A double-acting air cylinder must still move at 0.5 bar, when the air pulls with only 20 N. Its piston seal largely decides that.
- Tube: honed stainless, 25 H8.
- Piston: 24.6 mm across, with a groove 2.6 mm wide and 19 mm across its floor.
- Tight in both directions, up to 10 bar, proof 15 bar.
- Drag, greased: 15 N at most.
- Speed up to 1.5 m/s, 5 to 50 °C.
- At assembly it passes through a tapered tube mouth of 25.9 mm.
- It is stretched over the one-piece piston.
- 20,000 a year.

Drag comes from how hard the rubber presses, so I make the sealing web narrow: 1.3 mm wide in a 2.6 mm groove, with a round crown. As moulded it measures 25.5 mm over the crown. That squeezes it by 0.25 mm on a height of 3.25 mm, or 8 %, and it still enters the 25.9 mm mouth.

With a stiffness of 6 MPa it presses with about 6 × 0.077 × 1.3 × π × 25 = 47 N. At a friction of 0.2 that is about 10 N. At 0.3 it would be 14 N, just inside the limit, so this is to be tested.

A thin web could tip over when the piston reverses. It therefore stands on a 2.2 mm wide foot, and eight ribs of the same width prop it up to 2.4 mm above the floor. The section is symmetrical, so it seals both ways. NBR suits greased air service and stretches over the piston.

The part in build123d (millimetres):

```python
"""Piston seal. Narrow and round-crowned, on a wider foot; it seals both ways."""

from build123d import *

BORE = 25  # H8
SEAL_GROOVE_D = 19
SEAL_FOOT_WIDTH, SEAL_FOOT_HEIGHT, SEAL_CROWN_WIDTH = 2.2, 0.8, 1.3
SEAL_SQUEEZE = 0.25  # the crown, as moulded, stands this far beyond the bore: 8 % of its height, about 10 N of drag when greased
SEAL_RIBS, SEAL_RIB_WIDTH, SEAL_RIB_HEIGHT = 8, 1.2, 2.4  # keep it upright in its groove

floor = SEAL_GROOVE_D / 2
crown = BORE / 2 + SEAL_SQUEEZE - SEAL_CROWN_WIDTH / 2
with BuildPart() as seal:
    with BuildSketch(Plane.XZ):
        with Locations((floor, 0)):
            Rectangle(SEAL_FOOT_HEIGHT, SEAL_FOOT_WIDTH, align=(Align.MIN, Align.CENTER))
            Rectangle(crown - floor, SEAL_CROWN_WIDTH, align=(Align.MIN, Align.CENTER))
        with Locations((crown, 0)):
            Circle(SEAL_CROWN_WIDTH / 2)
    revolve(axis=Axis.Z)
    with PolarLocations(floor + (SEAL_RIB_HEIGHT + SEAL_FOOT_HEIGHT / 2) / 2, SEAL_RIBS, start_angle=180 / SEAL_RIBS):
        Box(SEAL_RIB_HEIGHT - SEAL_FOOT_HEIGHT / 2, SEAL_RIB_WIDTH, SEAL_FOOT_WIDTH)

result = seal.part
```
